- Trims the mouth of a chute through which empty component tape leaves a machine's side. Operators reach in by hand to pull the tape out.
- Datum: y along the machine's side, z from the bench.
- Chute: 1 mm steel, ending flush with the wall's outer face. Inner faces at y = 43 and 521, floor's upper face at z = 90.
- Wall: the opening runs from y = 41.7 to 522.3 and upward from z = 89, open at the top. The wall's upper edge is at z = 165.
- The gap between chute and wall must be hidden. The chute must still lift out upward with this part on it.
- No load but the pull of tape and hands. 200 a year.

A flat U does this job, so I laser-cut it from 1 mm DC01 and weld it to the chute's end. The two are powder-coated together. It stands outside the wall, so it lifts out upward with the chute.

The inner edges lie at y = 43 and 521 and at z = 90, flush with the chute's inner faces, so tape finds no step to catch on. The legs and the bottom strip are 19 mm wide. They cover the chute's own edge and the gap, and still lap the wall by about 18 mm.

The top stays open and level with the wall's edge at z = 165. The outer corners are rounded to 2 mm, because hands pass here. That alone isn't enough: hands reach in past the inner edges, which the laser leaves sharp, and the legs' inner top corners, at y = 43 and 521, would be square. So those two corners are rounded to 2 mm as well, and all edges of the outer face are broken by 0.3 mm before coating. The rounding bares less than the top 0.3 mm of the gap beside the chute, which is itself only 0.3 mm wide.

CAD program (CadQuery, mm):

```python
"""Chute frame."""

import cadquery as cq

DECK_Z = 175
DECK_T = 10
RIM_Z = DECK_Z - DECK_T
CHUTE_Y0 = 42
CHUTE_Y1 = 522
CHUTE_Z = 89
CHUTE_T = 1
CHUTE_BORDER = 18
EDGE_BREAK = 0.3

result = (
    cq.Workplane("YZ")
    .polyline([
        (CHUTE_Y0 - CHUTE_BORDER, RIM_Z),
        (CHUTE_Y0 - CHUTE_BORDER, CHUTE_Z - CHUTE_BORDER),
        (CHUTE_Y1 + CHUTE_BORDER, CHUTE_Z - CHUTE_BORDER),
        (CHUTE_Y1 + CHUTE_BORDER, RIM_Z),
        (CHUTE_Y1 - CHUTE_T, RIM_Z),
        (CHUTE_Y1 - CHUTE_T, CHUTE_Z + CHUTE_T),
        (CHUTE_Y0 + CHUTE_T, CHUTE_Z + CHUTE_T),
        (CHUTE_Y0 + CHUTE_T, RIM_Z),
    ])
    .close()
    .extrude(CHUTE_T)
    .edges("|X")
    .filter(lambda e: CHUTE_Z < e.Center().z < CHUTE_Z + 2 * CHUTE_T)
    .fillet(1)  # the opening's bottom corners
    .edges("|X and (>Z or <Z)").fillet(2)  # the legs' top corners and the outer bottom ones
    .faces(">X").edges().chamfer(EDGE_BREAK)  # hands pass the outer face
)
```
